Please design the face piece of our toy robot scorpion: a snout with a mandible on each side, set in the front of the body. We need 100,000 a year.

Take the line through two locating pins as datum, with heights from the window's sill. The pins stand on the sill 14 mm apart, 2.6 mm across at the foot, slightly tapered and 5 mm tall. The window is 26.0 mm wide at the sill and 27.4 mm at the top, where the upper shell closes it at 13.0 mm. The body's front wall curves from 5.7 mm ahead of the pins at the middle to about 1.5 mm at the window's sides.

The two shells close over the piece, and nothing else holds it. The toy is dropped from 850 mm, so the face will take knocks.

The shells already trap this piece, so it needs no screws. A base block 25.6 mm wide stands in the window and rises to 12.9 mm, which leaves 0.1 mm under the upper shell. Alone it would not fill the window: its sides lean in while the window's lean out, so the gap on each side grows from 0.2 mm at the sill to 1.5 mm at the top, and one would see into the body. So each side of the block has an upright rib behind the body's front wall, as high as the block. At its foot it is 1 mm thick and 1.7 mm proud, and it reaches past the window's edge by 1.5 mm at the sill and 0.7 mm at the top. Its front face is 1.2 mm behind the pins' line, which keeps it about 0.3 mm clear of the wall. Two posts, with bores that taper from 2.8 to 2.6 mm, drop over the pins and stop it sliding forward.

It is injection moulded in ABS, which is tough enough for knocks and takes the detail in one shot. Snout, block and mandibles are all open below, so one core hollows them along a single draw, without slides. The walls of block and snout are 1.2 mm. The snout reaches 11.8 mm ahead of the pins. Short bridges at its sides carry the mandibles, which are cored too, so that their thick tips do not sink.

The part in CadQuery (millimetres):

```python
"""Mouthpiece, placed as in the toy: z is up, with the window's sill at 19; y runs to the rear, with the pins' line at -74.8; x = 0 is midway between the pins."""

import math
import cadquery as cq

ON = True
THIN_WALL = 1.2
DRAFT = 1.0
FINE_DRAFT = 0.6  # ribs, bosses and deep pockets
SPLIT_Z = 32
MOUTH_Z, MOUTH_W = 19, 12.8
SNOUT = [(0, -86.6, ON), (5.8, -85.7, ON), (8.6, -82), (8.6, -75)]
MANDIBLE = [(13.3, -79), (25, -78.8), (26.3, -80), (25.5, -82.6), (17, -83.5), (13.3, -82.6)]
MOUTH_PINS = [(-7, -74.8), (7, -74.8)]


def lean(height, angle=DRAFT):
    return abs(height) * math.tan(math.radians(angle))


def both(half):
    """A whole outline from its half."""
    return half + [(-x, *rest) for x, *rest in reversed(half) if x]


def rect(x0, x1, y0, y1):
    return [(x0, y0), (x1, y0), (x1, y1), (x0, y1)]


def inset(outline, distance):
    """The outline offset inward, with mitred corners."""
    sides = [cq.Vector(b[0] - a[0], b[1] - a[1]) for a, b in zip(outline, outline[1:] + outline[:1])]
    hand = math.copysign(1, sum(p[0] * side.y - p[1] * side.x for p, side in zip(outline, sides)))
    normals = [cq.Vector(-side.y, side.x).normalized() * hand for side in sides]
    moves = [(a + b) * (distance / (1 + a.dot(b))) for a, b in zip(normals[-1:] + normals, normals)]
    return [(x + move.x, y + move.y, *mark) for (x, y, *mark), move in zip(outline, moves)]


def tiers(levels):
    """A ruled loft through (height, outline) levels, with true planes on the straight sides and splines through the points marked ON."""
    count = len(levels[0][1])
    corners = [k for k, p in enumerate(levels[0][1]) if len(p) == 2]
    runs = [[k % count for k in range(a, b + 1)] for a, b in zip(corners, corners[1:] + [corners[0] + count])]
    rims = []
    for z, outline in levels:
        ring = [cq.Vector(p[0], p[1], z) for p in outline]
        rims.append([
            cq.Edge.makeSpline([ring[k] for k in run], parameters=[float(i) for i in range(len(run))])
            if len(run) > 2
            else cq.Edge.makeLine(ring[run[0]], ring[run[1]])
            for run in runs
        ])
    faces = [cq.Face.makeFromWires(cq.Wire.assembleEdges(rim)) for rim in (rims[0], rims[-1])]
    for lower, upper in zip(rims, rims[1:]):
        for run, low, up in zip(runs, lower, upper):
            if len(run) > 2:
                faces.append(cq.Face.makeRuledSurface(low, up))
            else:
                points = [low.startPoint(), low.endPoint(), up.endPoint(), up.startPoint()]
                faces.append(cq.Face.makeFromWires(cq.Wire.makePolygon(points, close=True)))
    return cq.Solid.makeSolid(cq.Shell.makeShell(faces))


def pad(outline, z0, z1, draft=DRAFT):
    """The outline at z0, extruded to z1 with draft."""
    return cq.Workplane("XY", origin=(0, 0, z0)).polyline(outline).close().extrude(z1 - z0, taper=draft)


def cap(outline, z0, z1, z2, bevel):
    """Levels of a block that rises with draft to z1 and is bevelled from there to z2."""
    return [(z0, outline), (z1, inset(outline, lean(z1 - z0, 1.5))), (z2, inset(outline, bevel))]


def hollow(levels, wall, past=1.0):
    """Levels of the room inside a block that is open at its first level."""
    room = [(z - wall * (1 if k == len(levels) - 1 else 0.4), inset(outline, wall)) for k, (z, outline) in enumerate(levels)]
    return [(levels[0][0] - past, inset(levels[0][1], wall - lean(past))), *room[1:]]


def post(at, d, z0, z1, draft=FINE_DRAFT):
    """A boss or core pin from z0 to its free end at z1, where it is d across."""
    return cq.Solid.makeCone(
        d / 2 + lean(z1 - z0, draft), d / 2, abs(z1 - z0),
        cq.Vector(at[0], at[1], z0), cq.Vector(0, 0, math.copysign(1, z1 - z0)),
    )


mouth_levels = [
    cap(rect(-MOUTH_W, MOUTH_W, -79.6, -71.5), MOUTH_Z, SPLIT_Z - 1, SPLIT_Z - 0.1, 0.6),
    cap(both(SNOUT), MOUTH_Z, 26.5, 30, 2.2),
]
mandible_room = pad([(14.7, -81.7), (17, -82.1), (24.1, -81.4), (24.3, -80.1), (14.7, -80.3)], MOUTH_Z - 0.2, 24.3)

side = (
    pad(rect(8, 14.5, -81.6, -79), MOUTH_Z, 24.5)
    .union(tiers(cap(MANDIBLE, MOUTH_Z, 24.5, 26.5, 0.9)))
    # ribs behind the body's front wall close the gaps beside the block
    .union(pad(rect(MOUTH_W - 1, MOUTH_W + 1.7, -73.6, -72.6), MOUTH_Z, SPLIT_Z - 0.1, FINE_DRAFT))
)
for x in (17.5, 21.5):
    side = side.union(pad(rect(x - 0.8, x + 0.8, -82, -80), 26, 27.2, 12))

mouth = side.mirror("YZ", union=True)
for levels in mouth_levels:
    mouth = mouth.union(tiers(levels))
for levels in mouth_levels:
    mouth = mouth.cut(tiers(hollow(levels, THIN_WALL)))
mouth = mouth.cut(mandible_room).cut(mandible_room.mirror("YZ"))
for at in MOUTH_PINS:
    mouth = mouth.union(post(at, 4.7, SPLIT_Z - 1, MOUTH_Z))
    mouth = mouth.cut(post(at, 2.6, MOUTH_Z, SPLIT_Z - 2.5))

result = mouth
```
